Design the piece that turns a straight shaft into a crank with a 13 mm throw. It drives a connecting rod in a conveyor, with 2,500 N reversing every turn at up to 240 rpm.

Take one end face as datum.
- Shaft: 36.02 mm seat with a 10 x 8 key, 32 long, standing 3 mm proud on the side of the throw. The piece fills 35 mm between a shaft shoulder and a snap ring.
- Rod bearing: sealed ball bearing 80 x 125 x 22, inner ring 94.4 outside, from 7 to 29 mm. It must be held both ways.
- Rod: its ring spans 3 to 37 mm, and has an inward lip of bore 116 from 3 to 7 mm.

Two go in each drive, 600 a year.

The bearing seat must enclose the shaft at its full offset. At the thin side 40 - 13 - 18 leaves 9 mm of steel, and 7.7 mm under the snap-ring groove. That is enough in C45, so the piece is turned, bored 13 mm off centre, ground on the seat and blackened.

A flange 88 across and 7 long is the bearing's shoulder. It stands 4 mm above the seat, stays below the inner ring's 94.4 and turns freely inside the rod's 116 mm lip. A snap ring in a 77.5 mm groove holds the other side.

The seat is 80.01, a light press for a ring whose load reverses. The bore is 36.00, which gives 0.02 of press on the shaft.

The keyway is 3.3 deep and runs right through, so it can be broached. It faces the throw, where the wall is thickest. Both mouths of the bore are chamfered for pressing on.

The model, in build123d:

```python
"""Eccentric."""

from math import copysign
from build123d import *

CHAMFER, LEAD_IN = 1, 0.5
BIG_END = (80, 125, 22, 94.4)
CLIP_ECCENTRIC = (77.5, 2, 2.8)
CLIP_PLAY = 0.1
SNUG = 0.01
ECCENTRIC_SEAT = BIG_END[0] + SNUG
HUB_D = 36
HUB_KEY = (10, 8, 32)
HUB_KEYWAY = 3.3
THROW = 13
ECCENTRIC_L = 35
FLANGE_D = 88
FLANGE_L = 7


def turned(*profile):
    """A solid of revolution from (diameter, z)."""
    with BuildPart() as part:
        with BuildSketch(Plane.XZ):
            Polygon(*[(d / 2, z) for d, z in profile], align=None)
        revolve(axis=Axis.Z)
    return part.part


def tube(outside, bore, length, start=0):
    return turned((bore, start), (outside, start), (outside, start + length), (bore, start + length))


def bored(d, start, stop, lead_in=LEAD_IN):
    """The room of a bore whose mouth, at start, is chamfered."""
    return turned((0, start), (d + 2 * lead_in, start), (d, start + copysign(lead_in, stop - start)), (d, stop), (0, stop))


def keyed_bore(d, key):
    with BuildSketch() as sketch:
        Circle(d / 2)
        Rectangle(d / 2 + HUB_KEYWAY, key[0], align=(Align.MIN, Align.CENTER))
    return sketch.sketch


d, groove = ECCENTRIC_SEAT, FLANGE_L + BIG_END[2]
with BuildPart() as part:
    with Locations((THROW, 0)):
        add(turned((0, 0), (FLANGE_D, 0), (FLANGE_D, FLANGE_L), (d, FLANGE_L), (d, ECCENTRIC_L - CHAMFER),
                   (d - 2 * CHAMFER, ECCENTRIC_L), (0, ECCENTRIC_L)))
        add(tube(FLANGE_D, CLIP_ECCENTRIC[0], CLIP_ECCENTRIC[1] + CLIP_PLAY, groove), mode=Mode.SUBTRACT)
    extrude(keyed_bore(HUB_D, HUB_KEY), ECCENTRIC_L, mode=Mode.SUBTRACT)
    for mouth in (0, ECCENTRIC_L):
        add(bored(HUB_D, mouth, ECCENTRIC_L / 2), mode=Mode.SUBTRACT)

result = part.part
```
